A small brushed motor drives a toy's gear train through this pinion. Measure from the free end of the motor's shaft toward the motor.

The shaft is 2 mm, with a straight knurl of 16 teeth, 2.2 mm over the crests, from 0.3 to 4.5. The mating wheel is acetal with 38 teeth, module 0.5, 20°, profile shift −0.3. It stands 12 mm away, and its face reaches to 2.0. The pinion turns in a 7.2 mm hole that is open for the first 7.5 mm.

It is pushed on over the free end once the motor is in its case, and must never creep or turn on the shaft. The motor stalls at 3.9 mN m, and reverses hard many times in each session.

Grip on the shaft matters more here than tooth strength. At stall the tooth force is only 3.9 / 2.5 = 1.6 N, and 2 mm of face would do for the mesh. The pinion is 4.5 mm long all the same, so that it covers the whole knurl.

The bore is 1.98 mm, so the 2.2 mm crests cut into it and lock it against the reversals. PA6 is tough enough to take the cut without splitting, with 1 mm of wall between bore and tooth root, and it pairs well with the acetal wheel. A 0.3 mm lead-in on the motor's side starts the bore straight on the shaft.

Centre distance and wheel leave 10 teeth. A shift of +0.3 answers the wheel's −0.3 and thickens the teeth at the root. The tips are 6.3 mm across, which leaves 0.45 mm all round in the hole. Moulding gives teeth and bore in one shot.

The model, in build123d:

```python
"""Motor pinion."""

import math
from functools import cache
from build123d import *

LEAD_IN = 0.3
MODULE, PRESSURE_ANGLE, SHIFT, BACKLASH = 0.5, 20, 0.3, 0.1
MOTOR_TEETH = 10
MOTOR_PINION = 4.5
MOTOR_SHAFT_D = 2


def upright(x, y, root, tip):
    return Plane((x, y, root), (1, 0, 0), (0, 0, tip - root))


def bore(x, y, mouth, floor, d, lead_in=LEAD_IN):
    """A cored hole along z with a chamfered mouth."""
    with Locations(upright(x, y, mouth, floor)):
        Cylinder(d / 2, abs(floor - mouth), align=ON_FOOT, mode=Mode.SUBTRACT)
        Cone(d / 2 + lead_in, d / 2, lead_in, align=ON_FOOT, mode=Mode.SUBTRACT)


ON_FOOT = (Align.CENTER, Align.CENTER, Align.MIN)


def gear_outline(teeth, shift):
    """An involute spur gear with a tooth on +x."""
    alpha, pitch = math.radians(PRESSURE_ANGLE), MODULE * teeth / 2
    base, tip, root = pitch * math.cos(alpha), pitch + MODULE * (1 + shift), pitch - MODULE * (1.25 - shift)
    involute = lambda a: math.tan(a) - a
    thick = MODULE * (math.pi / 2 + 2 * shift * math.tan(alpha)) - (BACKLASH if shift < 0 else 0)
    half = lambda r: thick / 2 / pitch + involute(alpha) - involute(math.acos(min(base / r, 1)))
    foot = max(root, base)
    radii = [foot, foot + 0.4 * (tip - foot), tip]
    with BuildSketch(mode=Mode.PRIVATE) as gear:
        with BuildLine():
            for k in range(teeth):
                at = lambda r, side, k=k: Vector(r, 0).rotate(Axis.Z, 360 * k / teeth + side * math.degrees(half(r)))
                for side in (-1, 1):
                    ThreePointArc([at(r, side) for r in radii])
                    if root < foot:
                        Line(at(root, side), at(foot, side))
                Line(at(tip, -1), at(tip, 1))
                Line(at(root, 1), at(root, -1, k + 1))
        make_face()
    return gear.sketch


@cache
def make_motor_pinion():
    with BuildPart() as pinion:
        extrude(gear_outline(MOTOR_TEETH, SHIFT), MOTOR_PINION, dir=(0, 0, 1))
        bore(0, 0, MOTOR_PINION, 0, MOTOR_SHAFT_D - 0.02)
    return pinion.part


result = make_motor_pinion()
```
